Behind the suction mouth of a pool cleaner a hinged flap must close the gap to the floor, yet give way to pebbles and rub on concrete for years; 100,000 are made a year. From its hinge axis, 42 mm above the floor and carrying a 4.5 mm pin, the side walls stand 50 mm either side of centre, with hinge ears inside them from 47.3 mm that reach 6 mm toward the mouth, and an end plate stands 8 mm behind. A torsion spring on the axis at the centre, 7 mm across and about 5 mm long, presses it down with one leg and must stay in place before the pin is pushed through; an adjusting cam, 44.3 to 49.7 mm left of centre and 14 mm toward the mouth, offers flats 3.7, 4.5 or 5.3 mm above axis height, and the middle one should leave a gap of about 3 mm.

The flap is a hollow tray with 2.4 mm walls, moulded in polypropylene, which is tough and slides over concrete. Its belly is a 12 mm round centred 42 mm from the hinge. Hanging at 39.5°, it clears the floor by 42 − 42 × sin 39.5° − 12 = 3.3 mm, and the round lets it ride up over a pebble.

A finger at one end lies level on the cam's middle flat. A flat 0.8 mm higher or lower tilts the flap by roughly 3° and moves the belly by 1.4 to 2.1 mm.

It is 94 mm wide between the ears, then flares to 98.6 mm to close the leak along the side walls. A narrow hook between two cheeks holds the spring's coil on the axis until the pin is in, and two ribs guide the leg. Three shallow grooves in the belly show wear. Cut square to the level tray, they would miss the place that rubs: measured along the flap they would end 46.3 mm from the hinge, and the hanging belly is lowest at 42 + 12 × sin 39.5° = 49.6 mm. The wall would wear through there with more than half of each groove left, so the grooves are turned 39.5° about the belly's centre, away from the hinge. They are 0.8 mm deep at the lowest line, and when they vanish there, 2.4 − 0.8 = 1.6 mm of wall is left.

CAD program (FreeCAD, mm):

```python
"""Rear flap. Its finger lies on the adjusting cam, which is part of a dial.
The origin is the middle of the hinge axis; x runs along the hinge, with the left end at -x, and y runs to the belly.
The tray is drawn level and open toward z; in place it hangs 39.5 degrees lower."""

import math
import FreeCAD as App
import Part
from FreeCAD import Vector

DRAFT, FINE = 1, 0.6  # degrees: walls; ribs and bores
PLAY = 0.3  # between mouldings that pass each other
SLIP = 0.15
WEAR_MARK = (1.5, 2)  # the first is the width of the belly's wear grooves; the second is not used here
FLAP_PIN_D = 4.5
FLAP_HALF = 47
FLAP_L = 42
FLAP_R = (7, 12)
FLAP_T = 2.4
FLAP_ANGLE = 44
FLAP_FLARE, FLAP_FLARE_Y = 2.3, (13, 19)  # past the hinge ears the flap widens to the side walls
COIL_R = 3.1
COIL_TURNS = 4
COIL_PITCH = 1
FLAP_WIRE = 0.8
COIL_SEAT = COIL_R + FLAP_WIRE / 2 + SLIP
DIAL_AHEAD = 14
DIAL_SETTINGS = [(45, 5.3), (0, 4.5), (-90, 3.7)]  # I, II, III: the dial's angle, and the height of the flat that carries the flap
REAR_FLAP_ANGLE = FLAP_ANGLE - 4.5


def polar(r, degrees, about=(0, 0)):
    """A point in the (y, z) plane."""
    return Vector(0, about[0] + r * math.cos(math.radians(degrees)), about[1] + r * math.sin(math.radians(degrees)))


def mirrored(half):
    """A whole outline from its half on +x."""
    return [*half, *((-x, y) for x, y in reversed(half))]


def both(solid):
    """A feature on +x and its mirror image."""
    return [solid, solid.mirror(Vector(0, 0, 0), Vector(1, 0, 0))]


def outline(corners):
    """A face in the (y, z) plane through corners (y, z) or (y, z, radius)."""
    points = [Vector(0, c[0], c[1]) for c in corners]
    stops = []
    for i, corner in enumerate(corners):
        at = points[i]
        if len(corner) == 2:
            stops.append([at])
            continue
        r = corner[2]
        back = (points[i - 1] - at).normalize()
        ahead = (points[(i + 1) % len(points)] - at).normalize()
        half = back.getAngle(ahead) / 2
        middle = at + (back + ahead).normalize() * (r / math.sin(half) - r)
        stops.append([at + back * (r / math.tan(half)), middle, at + ahead * (r / math.tan(half))])
    edges = []
    for i, stop in enumerate(stops):
        edges.append(Part.LineSegment(stops[i - 1][-1], stop[0]).toShape())
        if len(stop) == 3:
            edges.append(Part.Arc(*stop).toShape())
    return Part.Face(Part.Wire(edges))


def grown(corners, by):
    """A convex outline, counterclockwise in (x, y), with its sides moved outward."""
    points = [Vector(x, y, 0) for x, y in corners]
    up = Vector(0, 0, 1)
    moved = []
    for i, at in enumerate(points):
        before = (at - points[i - 1]).normalize().cross(up)
        after = (points[(i + 1) % len(points)] - at).normalize().cross(up)
        corner = at + (before + after) * (by / (1 + before.dot(after)))
        moved.append((corner.x, corner.y))
    return moved


def oblong(xs, ys):
    return [(xs[0], ys[0]), (xs[1], ys[0]), (xs[1], ys[1]), (xs[0], ys[1])]


def about(middle, width):
    return middle - width / 2, middle + width / 2


def prism(corners, z0, z1, draft=DRAFT):
    """The outline at z0, drawn to z1; it narrows on the way by the draft."""
    far = grown(corners, -abs(z1 - z0) * math.tan(math.radians(draft)))
    wires = [Part.makePolygon([Vector(x, y, z) for x, y in ring + ring[:1]]) for ring, z in ((corners, z0), (far, z1))]
    return Part.makeLoft(wires, True, True)


def across(face, x0, x1):
    """A face in (y, z), drawn along x."""
    return face.translated(Vector(x0, 0, 0)).extrude(Vector(x1 - x0, 0, 0))


def axle(at, d, x0, x1):
    """A cylinder along x through (y, z)."""
    return Part.makeCylinder(d / 2, x1 - x0, Vector(x0, *at), Vector(1, 0, 0))


def funnel(at, d, x0, x1):
    """The lead-in of a hole along x: it opens at x0 and meets the hole at x1."""
    return Part.makeCone(d / 2 + abs(x1 - x0), d / 2, abs(x1 - x0), Vector(x0, *at), Vector(x1 - x0, 0, 0))


def flap_section(depth):
    small, large = (r - depth for r in FLAP_R)
    under = 270 - math.degrees(math.asin((large - small) / FLAP_L))
    back, front = Vector(0, -small, 0), Vector(0, FLAP_L + large, 0)
    low, belly = polar(small, under), polar(large, under, (FLAP_L, 0))
    return Part.Face(Part.Wire([
        Part.Arc(back, polar(small, 225), low).toShape(),
        Part.LineSegment(low, belly).toShape(),
        Part.Arc(belly, polar(large, 315, (FLAP_L, 0)), front).toShape(),
        Part.LineSegment(front, back).toShape(),
    ]))


def flap_bores():
    return both(axle((0, 0), FLAP_PIN_D + PLAY, FLAP_HALF - FLAP_T - 0.5, FLAP_HALF + 1).fuse(funnel((0, 0), FLAP_PIN_D + PLAY, FLAP_HALF + 1, FLAP_HALF - 0.6)))


def flap_notch():
    """Lets the coil in under its hook, and its other leg out to the end plate."""
    return prism(oblong(about(0, COIL_TURNS * COIL_PITCH + 2.6), (-FLAP_R[0] - 1, -2.2)), 0, -COIL_SEAT - SLIP)


def under_hook():
    """The coil's seat, and the window in the flap's back through which the mould forms it."""
    return axle((0, 0), 2 * COIL_SEAT, -1.2, 1.2).fuse(across(outline([(-0.5, 0), (COIL_SEAT, 0), (COIL_SEAT + 0.2, -10), (-0.7, -10)]), -1.2, 1.2))


def flap_tray():
    (start, end), wide = FLAP_FLARE_Y, FLAP_HALF + FLAP_FLARE
    neck = oblong(about(0, 2 * FLAP_HALF), (-20, 60))
    belly = mirrored([(FLAP_HALF - FLAP_FLARE, 2 * start - end), (wide, end), (wide, 70)])

    def span(wall):
        return prism(grown(neck, -wall), 0, -15).fuse(prism(grown(belly, -wall), 0, -15))

    tray = across(flap_section(0), -60, 60).common(span(0))
    tray = tray.cut(across(flap_section(FLAP_T), -60, 60).common(span(FLAP_T))).removeSplitter()
    ears = both(axle((0, 0), 2 * FLAP_R[0], 0, 60).common(prism(oblong((FLAP_HALF - FLAP_T, FLAP_HALF), (-20, 20)), 0, 8)))
    # the spring's leg lies between two ribs
    within = across(flap_section(1), -60, 60)
    beside = about(COIL_TURNS * COIL_PITCH / 2 + 2.2, 1.6)
    ribs = both(prism(oblong(beside, (9, 19)), -8.5, -3.5).common(within))
    # The spring presses its coil up into a hook between two cheeks, so that it stays on the axis while the pin is pushed through
    hook = outline([(0, -FLAP_R[0]), (COIL_SEAT + 2.6, -FLAP_R[0]), (COIL_SEAT + 2.2, COIL_SEAT + 2, 4), (0.2, COIL_SEAT + 2)])
    hook = across(hook, -2, 2).common(prism(oblong(about(0, 2.1), about(0, 20)), -FLAP_R[0] + 1, FLAP_R[0], FINE))
    cheek = prism(oblong(beside, (-FLAP_R[0], FLAP_R[0])), -FLAP_R[0] - 1, 0).common(within) if False else prism(oblong(beside, (-FLAP_R[0], FLAP_R[0])), -FLAP_R[0] - 1, 0).common(within)
    cheeks = both(cheek.cut(axle((0, 0), FLAP_PIN_D + PLAY, 0, 60)))
    tray = tray.multiFuse([*ears, *ribs, hook, *cheeks]).removeSplitter()
    for tool in [*flap_bores(), flap_notch(), under_hook()]:
        tray = tray.cut(tool)
    # Wear marks, turned about the belly's centre to where it hangs lowest
    hang = App.Placement(Vector(0, FLAP_L, 0), App.Rotation(Vector(1, 0, 0), REAR_FLAP_ANGLE))
    for x in (-6, 0, 6):
        mark = prism(oblong(about(x, WEAR_MARK[0]), about(0, 12)), -FLAP_R[1] - 0.1, 0.8 - FLAP_R[1])
        tray = tray.cut(mark.transformed(hang.toMatrix()))
    return tray.removeSplitter()


flat = DIAL_SETTINGS[1][1]
finger = outline([(-2, 5), (4.5, 2), (7.5, flat), (DIAL_AHEAD + 5, flat), (DIAL_AHEAD + 5, flat + 4, 2), (2, flat + 9, 4)])
finger = finger.rotated(Vector(0, 0, 0), Vector(1, 0, 0), REAR_FLAP_ANGLE)

result = flap_tray().fuse(across(finger, -FLAP_HALF, FLAP_T - FLAP_HALF)).removeSplitter()
Part.show(result)
```
